The turning axis of a robot must pass half a turn each way before it stops, so its stop has to swing over. You design the swinging piece; 300 a year.

Datum is its pivot, a 19.9 mm bush with 19.3 mm between its shoulder and a washer. A hardened 32 mm pin travels on a 226 mm radius about a centre 303 mm from the pivot, and overlaps the upper 15.5 mm of your part. It must always meet a flank, never the end, wherever the piece was left. At 27° either way a buffer catches the flank 54 mm from the pivot; the buffers will be set to your flanks. A fixed rim begins 112 mm from the pivot, toward that centre.

The pin pushes with 25 kN under drive and about 75 kN in a strike at speed.

The pin's line contact decides the steel. At 25 kN on 15.5 mm of a 16 mm radius, the pressure is 0.418 × √(25,000 × 206,000 / (15.5 × 16)) = 1,900 MPa, which would dent mild steel. I use 42CrMo4 at 40 HRC.

The outline is flat, so it is laser-cut from 20 mm plate. After hardening both faces are ground to 19, which leaves 0.3 mm of end play on the bush however the plate came. The eye is 20 mm.

The arm reaches 108 mm from the pivot, just short of the rim. Even swung right over, its tip lies about 13 mm inside the path of the pin's centre. There the pin first touches the rounded corner where the flank ends, not the end itself; its push passes about 90 mm from the pivot, so it swings the lever over and runs onto the flank. The flanks taper by 6° a side. At the buffer the lever is still 28.6 wide, and 75 kN acting 18 mm further out bends it with about 520 MPa, which this steel holds.

The model, in build123d:

```python
"""Stop lever."""

import math
from dataclasses import dataclass, replace
from functools import cache
from build123d import *

X = Vector(1, 0, 0)
Z = Vector(0, 0, 1)
PITCH = {3: 0.5, 4: 0.7, 5: 0.8, 6: 1, 8: 1.25, 10: 1.5, 12: 1.75, 16: 2, 20: 2.5}
CLEAR = {3: 3.4, 4: 4.5, 5: 5.5, 6: 6.6, 8: 9, 10: 11, 12: 13.5, 16: 17.5, 20: 22}
CORE = {3: 2.5, 4: 3.3, 5: 4.2, 6: 5, 8: 6.8, 10: 8.5, 12: 10.2, 16: 14, 20: 17.5}
RUN_OUT = 3  # pitches of drilled hole under a blind thread


def square_to(at, way):
    """The plane through a point, facing one way along an axis."""
    return Plane(Vector(at), x_dir=Z if abs(way.X) > 0.1 else X, z_dir=way)


def on(at, way, spin=0):
    """The place of a piece whose z points that way."""
    return Location(square_to(at, way)) * Rot(0, 0, spin)


@dataclass(frozen=True)
class Holes:
    """Like holes that start on a face; way points out of that face."""
    at: tuple
    way: Vector
    d: float
    depth: float
    kind: str = "plain"  # plain, tapped or reamed
    through: bool = True
    head: tuple = ()  # counterbore: diameter and depth
    fine: float = 0  # pitch of a fine thread
    jig: bool = False  # a jig's drill has a point of 118 degrees, not 140, and its reamer goes to the bottom

    @property
    def sunk(self):
        return self.head[1] if self.head else 0

    def outline(self):
        r = self.d / 2
        mouth = [(self.head[0] / 2, 0), (self.head[0] / 2, -self.head[1]), (r, -self.head[1])] if self.head else [(r, 0)]
        if self.through:
            return [(0, 0), *mouth, (r, -self.depth), (0, -self.depth)]
        core = (self.d - self.fine if self.fine else CORE[self.d]) / 2 if self.kind == "tapped" else r - 0.1 * (self.kind == "reamed")
        floor = self.depth + self.run_out()
        below = [(core, -self.depth), (core, -floor)] if self.kind != "plain" else []
        return [(0, 0), *mouth, (r, -self.depth), *dict.fromkeys(below), (0, -floor - core / math.tan(math.radians((118 if self.jig else 140) / 2)))]

    def run_out(self):
        return {"tapped": RUN_OUT * (self.fine or PITCH.get(self.d, 0)), "reamed": 0 if self.jig else 1.5, "plain": 0}[self.kind]


def reamed(at, way, d, depth, through=False, **more):
    return Holes(tuple(map(Vector, at)), way, d, depth, "reamed", through, **more)


def spot(place, *point):
    return (place * Pos(*point)).position


def heading(place, way=Z):
    return spot(place, way) - place.position


def moved(holes, place):
    """The holes of one piece in the coordinates of the piece that it stands on."""
    return replace(holes, at=tuple(spot(place, p) for p in holes.at), way=Vector(*map(round, heading(place, holes.way))))


@dataclass(frozen=True)
class Pocket:
    """A milled rectangle with round corners. A depth of 0 faces the stock off."""
    at: Vector
    way: Vector
    w: float
    h: float
    r: float
    depth: float = 0
    above: float = 10
    spin: float = 0
    lead: float = 0


def spun(points):
    """The solid of revolution about z of an outline (r, z)."""
    with BuildPart() as solid:
        with BuildSketch(Plane.XZ):
            Polygon(*points, align=None)
        revolve(axis=Axis.Z)
    return solid.part


def milled(pocket):
    with BuildPart() as solid:
        with BuildSketch(Plane.XY.offset(-pocket.depth)) as floor:
            (SlotOverall(pocket.w, pocket.h) if 2 * pocket.r == pocket.h else RectangleRounded(pocket.w, pocket.h, pocket.r))
        extrude(amount=pocket.depth + pocket.above)
        if pocket.lead:
            extrude(Pos(0, 0, -pocket.lead) * floor.sketch_local, pocket.lead, taper=-45)
    return solid.part


def machined(feature):
    """What a seat, a pocket or a set of holes takes out of a piece."""
    if isinstance(feature, Pocket):
        return [on(feature.at, feature.way, feature.spin) * milled(feature)]
    cutter = spun(feature.outline())
    return [on(p, feature.way) * cutter for p in (feature.at if isinstance(feature, Holes) else [feature.at])]


def machine(*features):
    """Cuts features into the piece that is being built."""
    add([cutter for feature in features for cutter in machined(feature)], mode=Mode.SUBTRACT)


def hull(*circles):
    """The outline of a belt round circles (u, v, r), taken anticlockwise; a negative r is a hollow."""
    touch = []
    for (u0, v0, r0), (u1, v1, r1) in zip(circles, circles[1:] + circles[:1]):
        angle = math.atan2(v1 - v0, u1 - u0) - math.acos((r0 - r1) / math.hypot(u1 - u0, v1 - v0))
        normal = Vector(math.cos(angle), math.sin(angle))
        touch.append((Vector(u0, v0) + normal * r0, Vector(u1, v1) + normal * r1))
    edges = []
    for (a, b), (c, _) in zip(touch, touch[1:] + touch[:1]):
        edges += [Edge.make_line(a, b), Edge.make_tangent_arc(b, b - a, c)]
    return Face(Wire(edges))


def outline(*corners):
    """A polygon (u, v, r), taken anticlockwise, with each corner rounded."""
    circles = []
    for before, (u, v, r), after in zip(corners[-1:] + corners[:-1], corners, corners[1:] + corners[:1]):
        a, b = (Vector(before[0] - u, before[1] - v).normalized(), Vector(after[0] - u, after[1] - v).normalized())
        centre = Vector(u, v) + (a + b).normalized() * r / math.sin(math.radians(a.get_angle(b)) / 2)
        circles.append((centre.X, centre.Y, math.copysign(r, b.cross(a).Z)))
    return hull(*circles)


def disc(u, v, r):
    return Face(Wire.make_circle(r, Plane((u, v, 0))))


SLIT = 0.15


@dataclass(frozen=True)
class Plate:
    """A laser-cut blank from z = 0 up: its corners (x, y, r), holes (x, y, d), tapped holes (x, y, size) and windows."""
    t: float
    corners: tuple
    holes: tuple = ()
    taps: tuple = ()
    windows: tuple = ()
    slits: tuple = ()  # (x, from y, to y), one kerf wide

    def blank(self):
        with BuildSketch() as flat:
            add(outline(*self.corners))
            for window in self.windows:
                add(outline(*window), mode=Mode.SUBTRACT)
            for x, y, d in self.holes + self.taps:
                add(disc(x, y, d / 2), mode=Mode.SUBTRACT)
            for x, y0, y1 in self.slits:
                with Locations((x, (y0 + y1) / 2)):
                    Rectangle(SLIT, y1 - y0, mode=Mode.SUBTRACT)
        return flat.sketch


def flat(holes, place, d=None):
    """Holes (x, y, d) of the plate at that place."""
    return tuple((round(p.X, 2), round(p.Y, 2), d or CLEAR[holes.d]) for p in moved(holes, place.inverse()).at)


LEVER_L = 108
LEVER_W = 40
LEVER_TAPER = 6
LEVER_STOCK = 20
LEVER_T = 19
LEVER_EYE = reamed([(0, 0, LEVER_T)], Z, 20, LEVER_T, True)
LEVER = Plate(LEVER_STOCK, tuple((x, k * (LEVER_W / 2 + x * math.tan(math.radians(LEVER_TAPER))), r) for x, k, r in ((-LEVER_L, -1, 7), (LEVER_W / 2, -1, 18), (LEVER_W / 2, 1, 18), (-LEVER_L, 1, 7))))


@cache
def make_stop_lever():
    with BuildPart() as lever:
        extrude(LEVER.blank(), LEVER_T)
        machine(LEVER_EYE)
    return lever.part


result = make_stop_lever()
```
